- Links shoulder to elbow on the left of a desktop robot.
- Datum: tip of the shoulder servo's gear head, on its axis; x outward, y rearward, z up, mm. Everything inside x 0 belongs to the trunk.
- The shoulder servo turns this part ±80° by a two-armed horn: outer face x 4.6, arms 15 long and 1.5 thick, screw holes at radius 12.5. The centre screw is driven from outside.
- The elbow axis runs fore and aft at x 13.1, z −18.
- The forearm with its servo fills y −13.9 to 15.7, but behind y 11.3 there is only the servo's gear head, within 8.8 of the elbow axis. Its upper corners sweep a 13.9 radius as it swings 0 to 80° outward. It must slide 3.2 forward while its servo goes in.
- In front it has a 6.1 mm peg reaching y −20.7. Behind, a one-armed horn ends at y 20.3.
- Either servo may stall at 0.18 N m.
- 50 a year.

Holding the forearm at both ends keeps tilting loads off the elbow servo's small bush, so this is a fork: a bridge on the shoulder horn and two cheeks.

The bridge is 5.6 mm thick at its top edge and 8.8 mm at the level of the shoulder axis. The horn sinks 2.1 mm into it and leaves 6.7 mm there for its screws. At stall its two screws share 0.18 / 0.025 = 7 N each. The bridge's underside is hollowed to a 14.5 mm radius about the elbow, 0.6 mm clear of the forearm's corners.

The front cheek, 3.1 mm thick, stands 3.3 mm ahead of the forearm, enough for the slide. A 1 mm ring lengthens its 6.5 mm bore round the peg.

The rear cheek is 4 mm thick and takes the elbow horn from behind, flush. A 1.2 mm boss gives the horn's screw 3.7 mm of plastic, where stall brings 0.18 / 0.0125 = 14 N.

It is PLA, printed with the bridge on the bed. The layers then lie across the cheeks, which is their weak direction.

CAD program (FreeCAD, mm):

```python
"""Left upper arm. Origin on the shoulder axis at the bridge's inner face, which is x 2.5 from the brief's datum."""

import math
import FreeCAD as App
import Part
from FreeCAD import Vector

LEFT = 1
HORN_PLAY = 0.2  # a side, round a horn
LEAD_IN = 0.4
PILOT_D = 1.6
HEAD_CLEAR_D = 4.5
HORN_HUB_D, HORN_GAP, HORN_TOP, HORN_T = 7, 0.6, 4.6, 1.5
HORN_L, HORN_TIP_D, HORN_SCREW_R = 15, 4.2, 12.5
HORN_UNDER = HORN_TOP - HORN_T
HUB_BORE = 7.5
SHORT_SCREW = (2, 5)
SHOULDER_SERVO_X = 48.6
ARM_X, ARM_D, ARM_BRIDGE_T, ARM_BRIDGE_H = 51.1, 40.6, 5.6, 12
ELBOW_OUT, ELBOW_DROP, ELBOW_R = 10.6, 18, 7
ARM_FRONT_T, ARM_BEVEL = 3.1, 0.5
RING_D, RING_H, RING_BORE = 9, 1, 6.5
ELBOW_HORN_LEAN, ELBOW_BOSS_H = 32, 1.2
ELBOW_SERVO_Y = ARM_D / 2 - HORN_TOP
REAR_CHEEK_IN, REAR_CHEEK_R = 2.6, 6
FOREARM_OUT = 7.8
FOREARM_UP = 11.5

FRONT, BACK, INWARD = Vector(0, -1, 0), Vector(0, 1, 0), Vector(-1, 0, 0)


def plate(edges, y, thickness):
    """Profile drawn in the XZ plane, moved to y and extruded toward the front."""
    face = Part.Face(Part.Wire(edges))
    face.translate(Vector(0, y, 0))
    return face.extrude(FRONT * thickness)


def bore(origin, normal, d, depth):
    """Hole from the plane against its normal, with a lead-in."""
    down = normal * -1
    hole = Part.makeCylinder(d / 2, depth, origin, down)
    return hole.fuse(Part.makeCone(d / 2 + LEAD_IN, d / 2, LEAD_IN, origin, down))


def horn(placement, arms, height, play=0):
    hub, tip, reach = HORN_HUB_D / 2 + play, HORN_TIP_D / 2 + play, HORN_L - HORN_TIP_D / 2
    corners = [Vector(0, -hub + 0.3, 0), Vector(reach, -tip, 0), Vector(reach, tip, 0), Vector(0, hub - 0.3, 0)]
    blade = Part.Face(Part.makePolygon(corners + corners[:1])).extrude(Vector(0, 0, height))
    end = Part.makeCylinder(tip, height, Vector(reach, 0, 0))
    parts = []
    for n in range(arms):
        for shape in (blade, end):
            parts.append(shape.rotated(Vector(0, 0, 0), Vector(0, 0, 1), 360 * n / arms))
    solid = Part.makeCylinder(hub, height).multiFuse(parts).removeSplitter()
    return solid.transformed(placement.toMatrix())


def shaft(origin, along, case):
    return App.Placement(origin, App.Rotation(case, along.cross(case), along, "ZXY"))


def elbow_horn(side):
    lean = math.radians(ELBOW_HORN_LEAN)
    return shaft(Vector(0, ELBOW_SERVO_Y, 0), BACK, Vector(-side * math.sin(lean), 0, math.cos(lean)))


elbow, half = Vector(ELBOW_OUT, 0, -ELBOW_DROP), ARM_BRIDGE_H / 2
front_y, rear_y = -ARM_D / 2 + ARM_FRONT_T, ELBOW_SERVO_Y + HORN_GAP
horn_x = SHOULDER_SERVO_X + HORN_TOP - ARM_X


def tangent(corner, turn):
    reach = corner - elbow
    angle = turn * math.degrees(math.acos(ELBOW_R / reach.Length))
    return elbow + App.Rotation(FRONT, angle).multVec(reach) * (ELBOW_R / reach.Length)


top, bottom, slope = Vector(0, 0, half), Vector(0, 0, -half), Vector(ARM_BRIDGE_T, 0, half)
inner, outer, low = tangent(bottom, 1), tangent(slope, -1), Vector(ELBOW_OUT, 0, -ELBOW_DROP - ELBOW_R)

# Front cheek
edges = Part.makePolygon([outer, slope, top, bottom, inner]).Edges
edges.append(Part.Arc(inner, low, outer).toShape())
front = plate(edges, front_y, ARM_FRONT_T)
front = front.makeChamfer(ARM_BEVEL, min(front.Faces, key=lambda f: f.CenterOfMass.y).Edges)

# Bridge, hollowed for the forearm's swing
slope_end = slope + (outer - slope) * (ARM_BRIDGE_H / (half - outer.z))
bridge = plate(Part.makePolygon([top, bottom, slope_end, slope, top]).Edges, rear_y, rear_y - front_y)
swing = Part.makeCylinder(
    math.hypot(FOREARM_OUT, FOREARM_UP) + 0.6,
    rear_y - front_y + 2,
    Vector(ELBOW_OUT, rear_y + 1, -ELBOW_DROP),
    FRONT,
)
bridge = bridge.cut(swing)
bridge = bridge.makeFillet(ARM_BEVEL, [max(bridge.Edges, key=lambda e: e.CenterOfMass.x)])

# Rear cheek, fuller on its inner side
heel = Vector(REAR_CHEEK_IN, 0, low.z)
edges = Part.makePolygon([outer, slope, top, bottom, heel, low]).Edges
edges.append(Part.Arc(low, Vector(ELBOW_OUT + ELBOW_R, 0, -ELBOW_DROP), outer).toShape())
rear = plate(edges, ARM_D / 2, ARM_D / 2 - rear_y)
heel_middle = heel + Vector(0, (ARM_D / 2 + rear_y) / 2, 0)
rear = rear.makeFillet(
    REAR_CHEEK_R, [e for e in rear.Edges if e.CenterOfMass.distanceToPoint(heel_middle) < 0.01]
)

# Ring round the forearm's peg
ring = Part.makeCone(
    RING_D / 2 + RING_H / 2, RING_D / 2 - RING_H / 4, RING_H, Vector(ELBOW_OUT, -ARM_D / 2, -ELBOW_DROP), FRONT
)
cuts = [bore(Vector(ELBOW_OUT, front_y, -ELBOW_DROP), BACK, RING_BORE, ARM_FRONT_T + RING_H)]

# Shoulder horn's recess and screws
shoulder = shaft(Vector(horn_x, 0, 0), INWARD, Vector(0, 1, 0))
cuts.append(horn(shoulder, 2, horn_x, HORN_PLAY))
cuts.append(bore(Vector(horn_x, 0, 0), INWARD, HEAD_CLEAR_D, ELBOW_OUT))
for end in (1, -1):
    cuts.append(bore(Vector(horn_x, end * HORN_SCREW_R, 0), INWARD, PILOT_D, ELBOW_OUT))

# The elbow horn is let into the rear cheek from behind
cuts.append(bore(Vector(ELBOW_OUT, rear_y, -ELBOW_DROP), FRONT, HUB_BORE, ARM_D / 2 - rear_y))
seat = App.Placement(elbow, App.Rotation()) * elbow_horn(LEFT) * App.Placement(Vector(0, 0, HORN_UNDER), App.Rotation())
cuts.append(horn(seat, 1, HORN_T, HORN_PLAY))
boss = Part.makeCone(
    HEAD_CLEAR_D / 2 + ELBOW_BOSS_H,
    HEAD_CLEAR_D / 2,
    ELBOW_BOSS_H,
    seat.multVec(Vector(HORN_SCREW_R, 0, HORN_GAP - HORN_UNDER)),
    FRONT,
)
cuts.append(bore(seat.multVec(Vector(HORN_SCREW_R, 0, 0)), BACK, PILOT_D, SHORT_SCREW[1]))

arm = front.multiFuse([bridge, rear, ring, boss]).removeSplitter()
for tool in cuts:
    arm = arm.cut(tool)

result = arm.removeSplitter()
Part.show(result)
```
